- A 21 kg battery pack, 240 x 390 mm in plan, is lowered through a deck opening onto the flat floor of an off-road vehicle. This part keeps one side of the pack in place; one stands at each of the four sides.
- Datum: the pack's side, at floor level.
- The deck opening leaves the pack 4 mm of play on every side, so it may arrive that far off its seat.
- Once down, it may have about 0.5 mm to each stop.
- The floor is steel sheet. It turns upward 15 mm from the pack's ends, so the part must stay within 14 mm.
- Load: the whole pack at 3 g sideways, 620 N.
- The user can't see the seat while lowering the pack.
- Two packs a vehicle: 1,600 a year.

The pack must find its seat blind, so the stop is a fence with a flare. A vertical wall 20 mm high holds the pack. Above it an 18 mm lip leans out by 20° and so opens by 18 x sin 20° = 6.2 mm. The pack can be at most 4 mm off, so it always lands on the lip's inside and slides down.

The fence is 160 mm long, in 2 mm S235, laser cut with one bend, and welded to the floor. If the 620 N act at the top of the straight wall, the foot sees 12.4 N m. Its section modulus is 160 x 2² / 6 = 107 mm³, so the stress is 116 MPa, half of yield. In 1.5 mm sheet it would be 207 MPa, with little left for a hard drop.

With its lip the fence reaches about 9 mm out from the pack, clear of the floor's bend.

The model, in CadQuery:

```python
"""Battery stop. y = 0 is the wall's inner face, 0.5 mm out from the pack's side, and y points away from the pack; z = 0 is the floor."""

import math
import cadquery as cq

PLATE = 2
FENCE, FENCE_FLARE = (160, 20), (18, 20)  # length and height; the flare's length and angle

(length, high), (flare, angle) = FENCE, FENCE_FLARE
sin, cos = math.sin(math.radians(angle)), math.cos(math.radians(angle))
knee, lip = (0, high), (flare * sin, high + flare * cos)
inner_knee = (PLATE, high - PLATE * math.tan(math.radians(angle / 2)))
inner_lip = (lip[0] + PLATE * cos, lip[1] - PLATE * sin)

stop = (
    cq.Workplane("YZ", origin=(-length / 2, 0, 0))
    .polyline([(0, 0), knee, lip, inner_lip, inner_knee, (PLATE, 0)])
    .close()
    .extrude(length)
)

# the bend, at an inside radius of one plate thickness
stop = stop.edges(cq.selectors.NearestToPointSelector((0, *knee))).fillet(2 * PLATE)
stop = stop.edges(cq.selectors.NearestToPointSelector((0, *inner_knee))).fillet(PLATE)

result = stop
```
